Design the end wall of a robot's battery box that carries the emergency stop. The box is a U folded from 1.21 mm mild steel sheet, with an inside bend radius of 1.21 mm and 195.6 mm between its front and rear walls. Heights count from the box's underside, lengths from the wall's middle. The lid's gasket needs a level edge at 86.8 mm. M3 lid screws pass at 81.5 mm height, 53 mm each side. The stop button has a 22 mm neck, a 29 mm collar, a body reaching 42 mm inward and, inside the wall, a nut 26 mm across flats and 4 mm thick. It must miss a battery that ends 70 mm from the middle and stands 6.3 mm in from the wall. It sits toward the rear, as cables enter by the front corner. People slap the button by hand. The box is for indoor use, IP42, and 100 a year are needed.

The wall is cut from the same 1.21 mm mild steel as the U, so the two can be welded along three edges and painted together. It needs no bend, only a laser-cut outline.

It fills the U from wall to wall. Its lower corners are rounded to 1.21 mm to lie in the bends, which keeps the weld gap small. The top edge ends level with the other walls, at 86.8 mm, so the gasket is squeezed evenly.

The button's hole is 22.4 mm wide and sits 82 mm from the middle, toward the rear, at 50 mm height. There the 22 mm neck passes the battery's end by 1 mm, and the 29 mm collar still lies fully on the wall. The nut's corners reach 3 mm past the battery's end, but lie 2.3 mm clear of it in the gap beside the wall. The collar ends 1.3 mm from the rear seam, and the nut turns 0.8 mm from the rear wall, so that seam is welded from outside and ground flush beside the button. Welded edges close by stiffen the sheet against a slap.

The lid's screw holes are 3.8 mm, so M3 screws find their nuts despite 0.4 mm of error each way.

CAD program (CadQuery, mm):

```python
"""Button side, drawn flat as seen from inside the box: x runs from the wall's middle toward the rear, y is the height over the box's underside."""

import cadquery as cq

CASE_L = 198
CASE_H = 90
CASE_T = 1.21
LIP_SCREW = 8.5
LIP_SCREWS_Y = (-53, 53)
FOAM_T = 2
WALL_TOP = CASE_H - CASE_T - FOAM_T  # the walls squeeze the lid's gasket by a third
STOP_BUTTON = (82, 50)  # distance from the wall's middle toward the rear, and height
button = True

side = (
    cq.Workplane("XY", origin=(0, CASE_T, 0))
    .box(CASE_L - 2 * CASE_T, WALL_TOP - CASE_T, CASE_T, centered=(True, False, True))
    .edges("|Z and <Y")
    .fillet(CASE_T)
    .faces(">Z")
    .workplane(origin=(0, 0, 0))
    .pushPoints([(y, CASE_H - LIP_SCREW) for y in LIP_SCREWS_Y])
    .hole(2 * 1.9)
)
if button:
    side = (
        side.faces(">Z")
        .workplane(origin=(0, 0, 0))
        .pushPoints([STOP_BUTTON])
        .hole(2 * 11.2)
    )

result = side
```
